Please design the piece that clamps down either end of a mains terminal block. The block stands on the top plate of a wall-mounted static var generator.

Measure from the block's end face at plate level, on the line of its fixing hole.

- The block's end is 36 mm high and leans in by 0.75°. A foot projects 12 mm from it, 9.6 mm wide and 2.5 mm high, with a 4.5 mm hole 7.5 mm out. An M4 thread lies in the plate below, and the driver comes from above.
- A hood fits over everything. Its inside is 12.5 mm out from the end face, 35.5 mm behind the hole line and 36.4 mm above the plate. Its side also leans in by 0.75°.

Block, bars and studs weigh about 0.35 kg, so a 5 g knock gives 0.35 × 9.81 × 5 = 17 N, shared by two ends. Live 400 V lugs are next door: the piece must insulate and resist flame. Air reaches 40 °C. Our moulds open in a straight pull, without slides. We need 2,400 a year.

One M4 screw at each end has to hold both this cap and the block. The cap therefore straddles the block's foot with a notch 10 mm wide and 2.3 mm high, leaving 0.2 mm each side. The screw clamps a 2.5 mm floor onto the foot; its share of the knock, about 9 N, is small for that. The notch is lower than the 2.5 mm foot on purpose: if both are 2.5 mm high, a foot moulded 0.1 mm low stays loose while the cap bears on the plate. Now the cap's underside stays 0.2 mm off the plate, so foot and notch can each be 0.1 mm out before the cap touches it.

Flame-retardant, glass-filled nylon insulates, and injection moulding forms the notch, well and hollows in one piece.

The cap is 12 × 70 × 35.8 mm and sits 0.2 mm off the plate, which leaves 0.5 mm to the hood at the side and 0.4 mm above. Its sides lean by 0.75°, so they release from the mould and follow the hood.

The screw's well is 10 mm wide at its floor, for an 8 mm head, and open on the outer side. Two hollows cored from below keep most walls near 2.5 mm, so they cool evenly. Well and hollows all draw vertically, without slides.

Front and back are symmetrical, so the same moulding, turned round, fits both ends.

The part in FreeCAD (millimetres):

```python
"""Terminal end cap.

The origin lies on the plate, under the middle of the cap, 6 mm out from the block's end face.
X points away from the block, Z up from the plate.
"""

import math

import FreeCAD as App
import Part
from FreeCAD import Vector

WALL = 2.5
DRAFT = 0.75
PLATE_GAP = 0.2  # keeps the cap off the plate, so that the screw clamps the foot
WAYS = 5
WAY_PITCH = 26
BLOCK_D, BLOCK_H, BARRIER, CAP_W, CAP_NOTCH = 70, 36, 3, 12, 10
BLOCK_W = WAYS * WAY_PITCH + BARRIER
BLOCK_SCREW_X = BLOCK_W / 2 + 7.5


def rounded_rectangle(x, y, r, z):
    """Wire at height z with corner arcs of radius r centred on (+-x, +-y)."""
    up = Vector(0, 0, 1)
    return Part.Wire([
        Part.makeCircle(r, Vector(x, y, z), up, 0, 90),
        Part.makeLine(Vector(x, y + r, z), Vector(-x, y + r, z)),
        Part.makeCircle(r, Vector(-x, y, z), up, 90, 180),
        Part.makeLine(Vector(-x - r, y, z), Vector(-x - r, -y, z)),
        Part.makeCircle(r, Vector(-x, -y, z), up, 180, 270),
        Part.makeLine(Vector(-x, -y - r, z), Vector(x, -y - r, z)),
        Part.makeCircle(r, Vector(x, -y, z), up, 270, 360),
        Part.makeLine(Vector(x + r, -y, z), Vector(x + r, y, z)),
    ])


def drafted_block(width, depth, radius, height, draft):
    """Rounded block on z = 0 that narrows upwards by the draft angle."""
    x, y = width / 2 - radius, depth / 2 - radius
    top_radius = radius - height * math.tan(math.radians(draft))
    bottom = rounded_rectangle(x, y, radius, 0)
    top = rounded_rectangle(x, y, top_radius, height)
    return Part.makeLoft([bottom, top], True, True)


tower = (BLOCK_D - CAP_NOTCH) / 2
cap = drafted_block(CAP_W, BLOCK_D, 1.5, BLOCK_H, DRAFT)

# well for the screw
well = drafted_block(CAP_W, CAP_NOTCH, 2, BLOCK_H, -DRAFT)
cap = cap.cut(well.translated(Vector(BARRIER, 0, 2 * WALL)))

# cored from below
core_h = BLOCK_H - WALL
core = drafted_block(CAP_W - 2 * WALL, tower - 2 * WALL, 1.5, core_h, DRAFT)
core = core.makeFillet(0.7, [e for e in core.Edges if e.CenterOfMass.z > core_h - 0.01])
for side in (-1, 1):
    cap = cap.cut(core.translated(Vector(0, side * (tower + CAP_NOTCH) / 2, 0)))

# takes the block's foot
cap = cap.cut(Part.makeBox(CAP_W, CAP_NOTCH, WALL, Vector(-CAP_W / 2, -CAP_NOTCH / 2, 0)))

# gap under the cap
cap = cap.cut(Part.makeBox(2 * CAP_W, 2 * BLOCK_D, PLATE_GAP, Vector(-CAP_W, -BLOCK_D, 0)))

screw_x = BLOCK_SCREW_X - (BLOCK_W + CAP_W) / 2
cap = cap.cut(Part.makeCylinder(4.5 / 2, BLOCK_H, Vector(screw_x, 0, 0)))

result = cap
Part.show(result)
```
